Needed: the base plate of a walking robot's right foot, five a year. Datum: the point of the plate's top under the ankle, x forward, y to the left.

- The ankle bracket stands on top, flat from x = -18 to 22 mm and 23 mm wide. Four M2 screws on a 16 mm circle, at 45°, come from below.
- A 20 mm square kicking bar, 63 mm long, lies across the toe, centred at x = 39, y = -5.5. Two M2 screws at y = 20.5 and -31.5 come from below.
- A thin rubber tread is glued underneath, so nothing may stand out there.
- The other ankle is 74 mm to the left, with a mirrored foot.
- The foot must fit in a rectangle of 70 cm².
- Loads: 85 N through the ankle; 50 N upward at the toe.
- It walks on carpet and must not catch with its heel.

I use the allowed area for balance: 99 × 63 mm, or 62 cm². The plate reaches 26 mm inward of the ankle and 37 mm outward. Mirrored feet at 74 mm spacing then keep 22 mm between them.

The plate is 2 mm 5052 sheet, laser cut and bent. With 50 N at the toe edge, 28 mm ahead of the bracket's flat, the bending moment is 1.4 N m. The bracket holds only 23 mm of the plate's width. If that strip alone carries the moment, it sees 91 MPa, against a yield of 193 MPa.

At the heel the sheet turns up into a lip, 7 mm high overall. Its bend meets the carpet with a 4 mm outer radius rather than a cut edge, and it stiffens the rear. The front corners are rounded to 3 mm.

All six holes are countersunk from below to 4.5 mm, so the screw heads lie flush and the tread stays flat.

The model, in build123d:

```python
"""Right sole. z = 0 is the plate's underside; the brief's datum, on its top, lies at z = 2."""

from math import cos, radians, sin
from build123d import *

X = Vector(1, 0, 0)
Z = Vector(0, 0, 1)
THICK = 2
CLEAR2 = 2.2
BOLT_R = 8
HORN_HOLES = [(BOLT_R * cos(radians(a)), BOLT_R * sin(radians(a))) for a in range(0, 360, 45)]
HORN_SCREWS = HORN_HOLES[1::2]
SOLE_X = (-45, 50)
SOLE_Y = (-26, 37)
HEEL_LIP = 7  # the lowest flange that the brake bends
TOE = 20
TOE_FACE = 1
TOE_X, TOE_Y, TOE_LONG = SOLE_X[1] - TOE_FACE - TOE / 2, sum(SOLE_Y) / 2, SOLE_Y[1] - SOLE_Y[0]
TOE_SCREWS, SINK_D = (-26, 26), 4.5


def outline(points, r=0, rounded=None):
    """A closed outline, with the corners of those indices (or all) rounded."""
    with BuildSketch() as sketch:
        twice_area = sum(a[0] * b[1] - b[0] * a[1] for a, b in zip(points, [*points[1:], points[0]]))
        Polygon(*(points if twice_area > 0 else points[::-1]), align=None)
        if r:
            corners = points if rounded is None else [points[k] for k in rounded]
            fillet([sketch.vertices().sort_by_distance((*p, 0))[0] for p in corners], r)
    return sketch.sketch


def pane(x0, x1, y0, y1, r=0, rounded=None):
    """A rectangle; its corners count from (x0, y0) toward x1."""
    return outline([(x0, y0), (x1, y0), (x1, y1), (x0, y1)], r, rounded)


def bend(edge, onward, inward, width, t, angle=90):
    """A bend that starts at the middle of a flat's edge, on its inner face."""
    edge, axis = Vector(edge), onward.cross(inward)
    with BuildSketch(Plane(edge - inward * t / 2, x_dir=axis, z_dir=onward)) as section:
        Rectangle(width, t)
    revolve(section.sketch, Axis(edge + inward * t, axis), angle)


def prism(sketch, plane, amount, mode=Mode.ADD):
    extrude(plane * sketch, amount, mode=mode)


def across(x):
    """The plane at x, drawn in y and z; it extrudes toward +x."""
    return Plane.YZ.offset(x)


def sole_screws(side):
    return HORN_SCREWS, [(TOE_X, side * (TOE_Y + y)) for y in TOE_SCREWS]


def make_left_sole():
    with BuildPart() as sole:
        extrude(pane(*SOLE_X, *SOLE_Y, 3, (1, 2)), THICK)
        bend((SOLE_X[0], TOE_Y, THICK), -X, Z, TOE_LONG, THICK)
        prism(pane(*SOLE_Y, 2 * THICK, HEEL_LIP, 1.5, (2, 3)), across(SOLE_X[0] - 2 * THICK), THICK)
        with Locations(*[Pos(x, y) * Rot(180, 0, 0) for row in sole_screws(1) for x, y in row]):
            CounterSinkHole(CLEAR2 / 2, SINK_D / 2, counter_sink_angle=90)
    return sole.part


with BuildPart() as sole:
    mirror(make_left_sole(), about=Plane.XZ)

result = sole.part
```
